We need a lid for a throwaway biopsy box, 5 million a year. It hinges at the front, latches at the rear and pulls off by hand. Formalin, ethanol, xylene and wax (-20 to 65 °C) must flow through it; 0.3 mm fragments must not. A thumb presses its middle with 20 N.

The box, with x from its middle, y from its front and z from its underside:
- wall tops and front deck at z 6; chamber x ±13.05, y 7.3 to 38.8
- pivot dimples: R0.7, 0.25 deep, centred at x ±12.6, y 10, z 4.3
- a pocket in the chamber, up to z 6: 7 wide, from y 35.2 to the rear wall, walls 0.9, with 1.3 mm round posts at x ±2.95, y 35.75
- latch bar in the rear wall: outer face y 40, upper outer edge rounded R0.3, underside z 3.9, above a window 3.6 wide

Shut, it must pass a slot 29 wide and 7.5 high.

The slot leaves 1.5 mm above the walls; a 0.8 mm plate uses about half. I mould it in acetal, which resists xylene and springs well enough to snap.

The front wall is 2.7 mm from the pivot, so the nose is curved at R2.5 about it and keeps a 0.2 mm gap as it swings. Domed studs stand on two wings, slotted from the nose so that they can bend inward.

At the rear, under a lift tab, a hook 1.3 mm thick carries a barb reaching 0.5 mm under the bar. It is too short to bend alone, so the plate and the tab's root flex with it. The rear-facing rims get 0.5 mm of play for that. Raising the tab tips the barb free. The barb needs a side core.

Six sunken panels carry 0.26 mm holes in a 0.4 mm mesh, with ribs below to feed it. A skirt 0.7 mm deep keeps the sides closed if the plate bows, and a groove and plug do so at the pocket. Along the rear wall the skirt's 0.5 mm of play is wider than a fragment, so there only the plate lying on the wall top holds them back. Latch the first mouldings on their boxes and try that edge with a 0.25 mm feeler; if it enters, the lid must be moulded flatter.

CAD program (FreeCAD, mm):

```python
"""Lid."""

import math

import FreeCAD as App
import Part
from FreeCAD import Vector

WIDTH, LENGTH, HEIGHT = 28.5, 40.0, 6.0
WALL, THIN_WALL, INNER_WALL = 1.2, 0.8, 0.9
CORNER_R, EDGE_R, ROOT_R = 0.7, 0.3, 0.2
DRAFT, STEEP_DRAFT = 0.5, 3
PLAY = 0.2  # between lid and base: a moulded running fit, yet finer than the mesh
SNAP_PLAY = 0.5  # at the rims that face rearward: the hook draws rear wall and pocket toward them as it snaps
POCKET_W, POCKET_Y, POST_D, POST_IN = 7.0, 35.2, 1.3, 0.55
LEDGE_Z = 3.9
STUD_R, DIMPLE = 0.7, 0.25  # pivot seats, shallow enough to strip off the core
HOLE = 0.26
LID_PITCHES_X, LID_PITCHES_Y = (0.73, 0.73), (0.66, 0.82)
FEED_W, FEED_H = 0.95, 0.5  # ribs under the lid's stout strands
MESH_T = 0.4
PLATE, SHOULDER_Y = 0.8, 13.1
TAB_W, TAB_L, TAB_R = 17.6, 3.5, 3.3
PANEL_W, PANEL_L, PANEL_X, PANEL_Y = 11.4, 6.6, 6.6, 17.8
BAY = 8.6  # from panel to panel; the ribs in the box's floor (RIB_YS) are spaced alike
COLUMNS, ROWS, MESH_X = 15, 9, 6.5
BLANK_COLUMNS, BLANK_ROW = 5, 3  # the rear panels are blank over the pocket
RIM_H, RIM_CUT = 0.9, 1.4
RIM_GAP, SKIRT_H, LIP_Z = 0.6, 0.7, 4.6
PIVOT_Y, PIVOT_Z = 10.0, 4.3
WING_R, WING_END = 0.8, 12.6
PRELOAD = 0.1  # the wings press each stud so far into its dimple
HOOK_W, HOOK_T, HOOK_R, BARB_W = 3.3, 1.3, 0.5, 2.6
HOOK_Z, LEAD_R = 2.6, 4
BARB, BARB_SLOPE, NIP = 0.5, 20, 0.03  # reach under the bar, holding face, and how far it draws the lid down
TOP, NOSE_R = HEIGHT + PLATE, HEIGHT + PLATE - PIVOT_Z
INNER_X = WIDTH / 2 - WALL
REAR_Y = LENGTH - WALL
TONGUE_X, DIMPLE_X = INNER_X - PLAY, INNER_X + DIMPLE - STUD_R
PANEL_YS = [PANEL_Y + BAY * k for k in range(3)]
RIB_YS = [y - BAY / 2 for y in PANEL_YS]
SKIRT_Y = RIB_YS[0] + RIM_GAP / 2
HOOK_Y, BARB_Y = LENGTH + PLAY, LENGTH - BARB
BARB_Z = LEDGE_Z + NIP - BARB * math.tan(math.radians(BARB_SLOPE))
SIDES = (-1, 1)


def rectangle(x, y, width, length):
    """The corners of a rectangle; x, y is the middle of its front side."""
    x0, x1 = x - width / 2, x + width / 2
    return [(x0, y), (x1, y), (x1, y + length), (x0, y + length)]


def inset(points, distance):
    """Moves the sides of a counterclockwise outline in by this distance."""
    moved = []
    for before, point, after in zip(points[-1:] + points[:-1], points, points[1:] + points[:1]):
        a = Vector(point[0] - before[0], point[1] - before[1], 0).normalize()
        b = Vector(after[0] - point[0], after[1] - point[1], 0).normalize()
        step = distance / (1 + a.dot(b))
        moved.append((point[0] - (a.y + b.y) * step, point[1] + (a.x + b.x) * step))
    return moved


def rounded(points, radii, z):
    """The edges of an outline at level z; the radii round its square corners."""
    corners = [Vector(x, y, z) for x, y in points]
    edges = []
    for i, corner in enumerate(corners):
        following = (i + 1) % len(corners)
        back = (corners[i - 1] - corner).normalize()
        ahead = (corners[following] - corner).normalize()
        r = radii[i]
        if r:
            middle = corner + (back + ahead) * (r * (1 - math.sqrt(0.5)))
            edges.append(Part.Arc(corner + back * r, middle, corner + ahead * r).toShape())
        edges.append(Part.LineSegment(corner + ahead * r, corners[following] - ahead * radii[following]).toShape())
    return edges


def drafted(points, z, height, angle, radii=None):
    """Extrudes an outline from level z; the walls lean in by the angle as they leave that level."""
    lean = abs(height) * math.tan(math.radians(angle))
    radii = radii or [0] * len(points)
    near = rounded(points, radii, z)
    far = rounded(inset(points, lean), [r - lean if r else 0 for r in radii], z + height)
    faces = [Part.Face(Part.Wire(near)), Part.Face(Part.Wire(far))]
    for edge, far_edge in zip(near, far):
        a, b = [v.Point for v in edge.Vertexes]
        c, d = [v.Point for v in far_edge.Vertexes]
        if isinstance(edge.Curve, Part.Circle):
            faces.append(Part.LineSegment(a, c).toShape().revolve(edge.Curve.Center, Vector(0, 0, 1), 90))
        else:
            faces.append(Part.Face(Part.makePolygon([a, b, d, c, a])))
    shell = Part.Shell(faces)
    if shell.Volume < 0:  # its faces look inward
        faces = shell.Faces
        for face in faces:
            face.reverse()
        shell = Part.Shell(faces)
    return Part.Solid(shell)


def both_sides(shapes):
    """These shapes and their mirror images."""
    return shapes + [shape.mirror(Vector(0, 0, 0), Vector(1, 0, 0)) for shape in shapes]


def lines(count, middle, pitches):
    """The rows or columns of one field of mesh, about its middle; the two pitches take turns."""
    places = [k // 2 * sum(pitches) + k % 2 * pitches[0] for k in range(count)]
    return [middle + place - places[-1] / 2 for place in places]


def mesh(places, z, depth):
    """Square holes at these places and their mirror images, narrowest at level z."""
    pin = drafted(rectangle(0, -HOLE / 2, HOLE, HOLE), z, depth, -STEEP_DRAFT)
    return Part.makeCompound([pin.translated(Vector(side * x, y, 0)) for x, y in places for side in SIDES])


def lid_holes():
    """Three panels a side, clear of the rims' cut corners and the pocket."""
    places = []
    for panel, middle in enumerate(PANEL_YS):
        for row, y in enumerate(lines(ROWS, middle, LID_PITCHES_Y)):
            for column, x in enumerate(lines(COLUMNS, MESH_X, LID_PITCHES_X)):
                near_corner = min(row, ROWS - 1 - row) + min(column, COLUMNS - 1 - column) < 2
                square_corner = (panel == 0 and row < ROWS / 2 and column > COLUMNS / 2) or (panel == 2 and row > ROWS / 2)
                blank = panel == 2 and (row == ROWS - 1 or (row >= BLANK_ROW and column < BLANK_COLUMNS))
                if not blank and (square_corner or not near_corner):
                    places.append((x, y))
    return places


def rim_outline(panel):
    """The outside of the rim under one right-hand panel."""
    x0, x1, cut = RIM_GAP / 2, TONGUE_X, RIM_CUT
    y0, y1 = (PANEL_YS[panel] + side * (BAY - RIM_GAP) / 2 for side in SIDES)
    front = [(x0, y0 + cut), (x0 + cut, y0)] + ([(x1, y0)] if panel == 0 else [(x1 - cut, y0), (x1, y0 + cut)])
    if panel < 2:
        return front + [(x1, y1 - cut), (x1 - cut, y1), (x0 + cut, y1), (x0, y1 - cut)]
    return front + [(x1, REAR_Y - SNAP_PLAY), (x0, REAR_Y - SNAP_PLAY)]


def flanks(x, z, lean):
    """A block along the lid, x to each side at level z, whose flanks lean in by this angle as they rise."""
    high_z = 2 * HEIGHT
    low, high = (x - (level - z) * math.tan(math.radians(lean)) for level in (0, high_z))
    profile = Part.makePolygon([
        Vector(-low, 0, 0), Vector(low, 0, 0), Vector(high, 0, high_z), Vector(-high, 0, high_z), Vector(-low, 0, 0),
    ])
    return Part.Face(profile).extrude(Vector(0, 2 * LENGTH, 0))


def across(edges, reach):
    """Extrudes a profile in the YZ plane this far to each side."""
    return Part.Face(Part.Wire(edges)).translated(Vector(-reach, 0, 0)).extrude(Vector(2 * reach, 0, 0))


def about_pivot(radius, angle):
    """A point in the YZ plane, at this radius and angle from the pivot."""
    return Vector(0, PIVOT_Y + radius * math.cos(angle), PIVOT_Z + radius * math.sin(angle))


# plate and lift tab
plate = [
    (-WIDTH / 2, SHOULDER_Y), (WIDTH / 2, SHOULDER_Y), (WIDTH / 2, LENGTH), (TAB_W / 2, LENGTH),
    (TAB_W / 2, LENGTH + TAB_L), (-TAB_W / 2, LENGTH + TAB_L), (-TAB_W / 2, LENGTH), (-WIDTH / 2, LENGTH),
]
lid = drafted(plate, HEIGHT, PLATE, STEEP_DRAFT, [0, 0, CORNER_R, 0, TAB_R, TAB_R, 0, CORNER_R])

# tongue; its nose curves about the pivot, so that the gap to the front wall stays finer than the mesh
inner_r = NOSE_R - PLATE
outer_lip = about_pivot(NOSE_R, math.pi - math.asin((LIP_Z - PIVOT_Z) / NOSE_R))
inner_lip = about_pivot(inner_r, math.pi - math.asin((LIP_Z - PIVOT_Z) / inner_r))
nose_top, nose_under = Vector(0, PIVOT_Y, TOP), Vector(0, PIVOT_Y, HEIGHT)
tongue = [Part.Arc(outer_lip, about_pivot(NOSE_R, 0.75 * math.pi), nose_top).toShape()]
tongue += Part.makePolygon([nose_top, Vector(0, SKIRT_Y, TOP), Vector(0, SKIRT_Y, HEIGHT), nose_under]).Edges
tongue += [
    Part.Arc(nose_under, about_pivot(inner_r, 0.75 * math.pi), inner_lip).toShape(),
    Part.LineSegment(inner_lip, outer_lip).toShape(),
]

# a wing a side; a slot parts it from the nose, so that it springs
pivot = Vector(0, PIVOT_Y, PIVOT_Z)
wing_front = Vector(0, PIVOT_Y - WING_R - ROOT_R / 2, HEIGHT)
wing_rear = Vector(0, WING_END, HEIGHT - SKIRT_H)
to_front, to_rear = wing_front - pivot, wing_rear - pivot
front_angle = math.atan2(to_front.z, to_front.y) + math.acos(WING_R / to_front.Length)
rear_angle = math.atan2(to_rear.z, to_rear.y) - math.acos(WING_R / to_rear.Length)
front_tangent, rear_tangent = about_pivot(WING_R, front_angle), about_pivot(WING_R, rear_angle)
slot_angle = front_angle - math.acos(WING_R / inner_r)
slot_end = about_pivot(inner_r, slot_angle)
wing = [Part.Arc(front_tangent, about_pivot(WING_R, -math.pi / 2), rear_tangent).toShape()]
wing += Part.makePolygon([
    rear_tangent,
    wing_rear,
    Vector(0, SHOULDER_Y, HEIGHT),
    wing_front,
    about_pivot(inner_r, slot_angle + EDGE_R / inner_r),
    slot_end + (front_tangent - slot_end).normalize() * EDGE_R,
    front_tangent,
]).Edges
wings = across(wing, WIDTH / 2).cut(flanks(TONGUE_X - THIN_WALL, HEIGHT, STEEP_DRAFT))
front = across(tongue, WIDTH / 2).fuse(wings)
for lean in (DRAFT, -DRAFT):
    front = front.common(flanks(TONGUE_X, PIVOT_Z, lean))

# domed pivot stud
studs = [
    Part.makeSphere(STUD_R, Vector(side * (DIMPLE_X + PRELOAD), PIVOT_Y, PIVOT_Z), Vector(side, 0, 0), 0, 90, 360)
    for side in SIDES
]
front = front.fuse(studs).removeSplitter()
lid = lid.fuse(front).removeSplitter()

# rounded upper edge of plate and tab
upper_edges = [e for e in lid.Edges if abs(e.CenterOfMass.z - TOP) < 0.001 and e.CenterOfMass.y > PANEL_Y]
lid = lid.makeFillet(ROOT_R, upper_edges)

# six sunken panels
panels = [
    drafted(rectangle(side * PANEL_X, y - PANEL_L / 2, PANEL_W, PANEL_L), HEIGHT + MESH_T, PLATE, -STEEP_DRAFT)
    for y in PANEL_YS for side in SIDES
]
lid = lid.cut(panels)

# an unbroken skirt enters the chamber, so that a lid that bows opens no gap at its sides
skirt = rectangle(0, SKIRT_Y, 2 * TONGUE_X, REAR_Y - SNAP_PLAY - SKIRT_Y)
lid = lid.fuse(drafted(skirt, HEIGHT, -SKIRT_H, STEEP_DRAFT)).removeSplitter()

# a deeper rim round each panel; the rear ones join round the pocket
rims = both_sides([drafted(rim_outline(panel), HEIGHT, -RIM_H, STEEP_DRAFT) for panel in range(3)])
collar_x, collar_y = POCKET_W / 2 + PLAY + THIN_WALL, POCKET_Y - SNAP_PLAY - THIN_WALL
collar = rectangle(0, collar_y, 2 * collar_x, REAR_Y - POCKET_Y + THIN_WALL)
lid = lid.fuse(rims + [drafted(collar, HEIGHT, -RIM_H, STEEP_DRAFT)]).removeSplitter()

# a groove takes the pocket's wall, and a plug its mouth
groove = rectangle(0, POCKET_Y - SNAP_PLAY, POCKET_W + 2 * PLAY, LENGTH - PLAY - POCKET_Y + SNAP_PLAY)
post_r = POST_D / 2 + PLAY
post = Part.makeCone(post_r + RIM_H * math.tan(math.radians(DRAFT)), post_r, RIM_H, Vector(0, 0, HEIGHT - RIM_H))
post.rotate(Vector(0, 0, 0), Vector(0, 0, 1), 90)  # the seam faces rearward, inside the groove
posts = [
    post.translated(Vector(side * (POCKET_W / 2 - POST_IN), POCKET_Y + POST_IN + shift, 0))
    for side in SIDES for shift in (0, PLAY - SNAP_PLAY)
]
lid = lid.cut(drafted(groove, HEIGHT, -RIM_H, -DRAFT).fuse(posts).removeSplitter()).removeSplitter()
plug = rectangle(
    0,
    POCKET_Y + INNER_WALL + PLAY,
    POCKET_W - 2 * (INNER_WALL + PLAY),
    REAR_Y - POCKET_Y - INNER_WALL - PLAY - SNAP_PLAY,
)
lid = lid.fuse(drafted(plug, HEIGHT, -FEED_H, STEEP_DRAFT)).removeSplitter()

# the room under the mesh inside each rim, less the ribs that feed it
windows = [inset(rim_outline(panel), THIN_WALL) for panel in range(3)]
window_x, window_y = windows[2].pop()
windows[2] += [(collar_x, window_y), (collar_x, collar_y), (window_x, collar_y)]
rows = [y for middle in PANEL_YS for y in lines(ROWS, middle, LID_PITCHES_Y)[1::2]]
feeders = [
    drafted(rectangle(0, y + LID_PITCHES_Y[1] / 2 - FEED_W / 2, WIDTH, FEED_W), HEIGHT, -FEED_H, DRAFT)
    for y in rows
]
rooms = [drafted(window, HEIGHT, -RIM_H, -DRAFT).cut(feeders) for window in windows]
lid = lid.cut(both_sides(rooms)).removeSplitter()

# hook, rounded all round its root
hook = rectangle(0, HOOK_Y, HOOK_W, HOOK_T)
lid = lid.fuse(drafted(hook, HEIGHT, HOOK_Z - HEIGHT, 2 * DRAFT, [EDGE_R] * 4)).removeSplitter()
root = []
for edge in lid.Edges:
    center = edge.CenterOfMass
    if abs(center.z - HEIGHT) < 0.001 and abs(center.x) < HOOK_W and HOOK_Y - 0.1 < center.y < HOOK_Y + HOOK_T + 0.1:
        root.append(edge)
lid = lid.makeFillet(HOOK_R, root)

# its barb snaps under the bar in the rear wall, and raising the tab tips it free
heel_y = HOOK_Y + EDGE_R
heel_z = BARB_Z + (heel_y - BARB_Y) * math.tan(math.radians(BARB_SLOPE))
tip, toe = Vector(0, BARB_Y, BARB_Z), Vector(0, LENGTH, HOOK_Z)
chord = toe - tip
sagitta = LEAD_R - math.sqrt(LEAD_R ** 2 - (chord.Length / 2) ** 2)
lead = (tip + toe) * 0.5 + Vector(0, chord.z, -chord.y).normalize() * sagitta
barb = Part.makePolygon([toe, Vector(0, heel_y, HOOK_Z), Vector(0, heel_y, heel_z), tip]).Edges
barb.append(Part.Arc(tip, lead, toe).toShape())
lid = lid.fuse(across(barb, BARB_W).common(flanks(BARB_W / 2, LEDGE_Z, -2 * DRAFT))).removeSplitter()

# mesh
lid = lid.cut(mesh(lid_holes(), HEIGHT + MESH_T, -MESH_T - FEED_H))

result = lid
Part.show(result)
```
